We need the lower shell of a small drone's camera. It holds the electronics, and the upper shell closes over it. Origin: the middle of the housing at the seam between the shells, x forward, z up.

The upper shell is 40 x 26 mm at the seam, with 4 mm corners, and has tongues that drop 1 mm inside a 1 mm wall. It takes two 1.7 x 6 screws from below at x = 5, y = ±7.2, with heads 3.2 mm across and 1.4 mm high. The circuit board is 27 x 23 mm with 2 mm corners, from x = -18 to 9 and centred on y = 0, and its underside sits at z = -2.5.

The lens holder, 8 mm square from x = 12 to 16.5, is centred on the seam. It has a 7 mm barrel in front and a 5 mm wide ribbon behind, and it must stay square when the drone lands hard. A microSD card, 11 x 1 mm, slides in from the left at x = -10, from z = -1.3 to -0.3. Nothing may hang lower than z = -6. Yearly quantity: 100,000.

The lens decides whether the picture is level, so its holder gets a pocket of its own: a wall 3 mm high with 0.05 mm of play on each side, where it can be glued. Two low ribs set its height, and a notch passes the ribbon.

The circuit board rests on two pillars at the screws. Each pillar is recessed from below, so the screw heads disappear and nothing hangs under the floor at z = -5.5. A third support, a rib under the card reader, holds up the end of the board that the screws don't reach. The card's slot is open up to the seam, and so is the half round for the lens barrel. Both therefore form in the mould without slides.

ABS with 1 mm walls is stiff enough here and bonds well to the lens holder. The walls lean 3 degrees, because the mould's core shuts against them at the openings.

The model, in build123d:

```python
"""Camera tray."""

import math
from build123d import *

DRAFT = 1
SHUT_DRAFT = 3  # where the halves of a mould shut on each other
WALL = 1
LEAD_IN = 0.3
PLAY, SLIP = 0.1, 0.2  # clearance of mouldings: on one side; on a diameter
BODY_SCREW = dict(d=1.7, length=6, head=3.2, high=1.4, pilot=1.35, clear=2.1)
DRIVER_D = 4  # room for a PH0 blade
RIB_T = 1.1
CAMERA_L, CAMERA_W, CAMERA_H, CAMERA_CORNER, CAMERA_EDGE, CAMERA_WALL = 40, 26, 11, 4, 1.6, 1
CAMERA_SCREWS, CAMERA_SEAT, CAMERA_LUG_D = [(5, 7.2), (5, -7.2)], -3.5, 5.9
MODULE_W = 23
MODULE_Z = -2.5
LENS_D = 7
HOLDER_W = 8
HOLDER_L = 4.5
HOLDER_X = 12
FLEX = (5, 0.2)
CRADLE_T, CRADLE_H, RUNNER_Y, LENS_PLAY = 1, 3, 2.5, 0.05  # the pocket of the lens holder
CARD_W = 11
CARD_X = -10
CARD_Z = -1.3
UP = (Align.CENTER, Align.CENTER, Align.MIN)


def lean(height, angle=DRAFT):
    return abs(height) * math.tan(math.radians(angle))


def turned(*profile):
    """A solid of revolution about Z through (r, z) points."""
    with BuildPart() as body:
        with BuildSketch(Plane.XZ):
            Polygon(*profile, align=None)
        revolve(axis=Axis.Z)
    return body.part


def peg(d, z0, z1, draft=DRAFT, tip=0):
    """A round boss or pin, d across at z0, that narrows toward z1 and ends in a chamfer of tip."""
    r, way = d / 2 - lean(z1 - z0, draft), math.copysign(1, z1 - z0)
    end = [(r, z1 - way * tip), (r - tip, z1)] if tip else [(r, z1)]
    return turned((0, z0), (d / 2, z0), *end, (0, z1))


def drafted(plan, z0, z1, draft=DRAFT):
    """A sketch drawn from z0 to z1, narrowing on the way."""
    with BuildPart() as body:
        extrude(plan, amount=abs(z1 - z0), taper=draft)
        if z1 < z0:
            mirror(about=Plane.XY, mode=Mode.REPLACE)
    return body.part.moved(Pos(0, 0, z0))


def oblong(x0, x1, width, corner=0):
    with BuildSketch() as plan:
        with Locations(((x0 + x1) / 2, 0)):
            Rectangle(x1 - x0, width)
        if corner:
            fillet(plan.vertices(), corner)
    return plan.sketch


def shrunk(plan, inset):
    with BuildSketch() as smaller:
        add(plan)
        if inset:
            offset(amount=-inset, kind=Kind.INTERSECTION)
    return smaller.sketch


def camera_half(side, inset=0):
    with BuildPart() as half:
        plan = oblong(inset - CAMERA_L / 2, CAMERA_L / 2 - inset, CAMERA_W - 2 * inset, CAMERA_CORNER - inset)
        add(drafted(plan, 0, side * (CAMERA_H / 2 - inset), SHUT_DRAFT))  # the core shuts off the openings in these walls
        fillet(half.faces().sort_by(Axis.Z)[-(side > 0)].edges(), CAMERA_EDGE - inset)
    return half.part


def lens_seat():
    with BuildPart() as room:
        with BuildSketch(Plane.YZ.offset(HOLDER_X + HOLDER_L)):
            Circle((LENS_D + SLIP) / 2)
        extrude(amount=CAMERA_L / 2)
    return room.part


def camera_shell(side):
    with BuildPart() as shell:
        add(camera_half(side))
        add(camera_half(side, CAMERA_WALL), mode=Mode.SUBTRACT)
        add(lens_seat(), mode=Mode.SUBTRACT)
    return shell.part


def lens_runners(side, crush=0):
    """Two low ribs of a shell, on which the lens holder lies flat."""
    with BuildPart() as runners:
        with Locations((0, RUNNER_Y), (0, -RUNNER_Y)):
            add(drafted(oblong(HOLDER_X - PLAY, HOLDER_X + HOLDER_L + PLAY, CRADLE_T), side * (CAMERA_H / 2 - CAMERA_WALL), side * (HOLDER_W / 2 - crush), 0))
    return runners.part


def lens_cradle():
    """A wall round the foot of the lens holder, with a lead-in, and notched for the ribbon."""
    floor, pocket = CAMERA_WALL - CAMERA_H / 2, oblong(HOLDER_X - LENS_PLAY, HOLDER_X + HOLDER_L + LENS_PLAY, HOLDER_W + 2 * LENS_PLAY)
    with BuildPart() as cradle:
        add(drafted(shrunk(pocket, -CRADLE_T - PLAY), floor, floor + CRADLE_H))
        add(drafted(pocket, floor, floor + CRADLE_H, 0), mode=Mode.SUBTRACT)
        chamfer(cradle.faces().sort_by(Axis.Z)[-1].inner_wires()[0].edges(), LEAD_IN / 2)
        with Locations((HOLDER_X, 0, MODULE_Z)):
            Box(4 * CRADLE_T, FLEX[0] + WALL, CRADLE_H, align=UP, mode=Mode.SUBTRACT)
    return cradle.part


def camera_recess():
    return peg(DRIVER_D + 2 * lean(CAMERA_H / 2 + CAMERA_SEAT), -CAMERA_H / 2, CAMERA_SEAT)


floor = CAMERA_WALL - CAMERA_H / 2
with BuildPart() as tray:
    add(camera_shell(-1))
    with Locations(*CAMERA_SCREWS):
        add(peg(CAMERA_LUG_D, floor, MODULE_Z))
        add(camera_recess(), mode=Mode.SUBTRACT)
        add(peg(BODY_SCREW["clear"], CAMERA_SEAT, MODULE_Z, 0), mode=Mode.SUBTRACT)
    with Locations((CARD_X, 0)):  # rib under the card reader
        add(drafted(oblong(-RIB_T / 2, RIB_T / 2, MODULE_W - 6 * WALL), floor, MODULE_Z))
    add(lens_cradle())
    add(lens_runners(-1))
    add(lens_seat(), mode=Mode.SUBTRACT)
    with Locations((CARD_X, CAMERA_W / 2, CARD_Z - LEAD_IN)):  # microSD slot
        Box(CARD_W + 2 * LEAD_IN, 4 * CAMERA_WALL, CAMERA_H, align=UP, mode=Mode.SUBTRACT)

result = tray.part
```
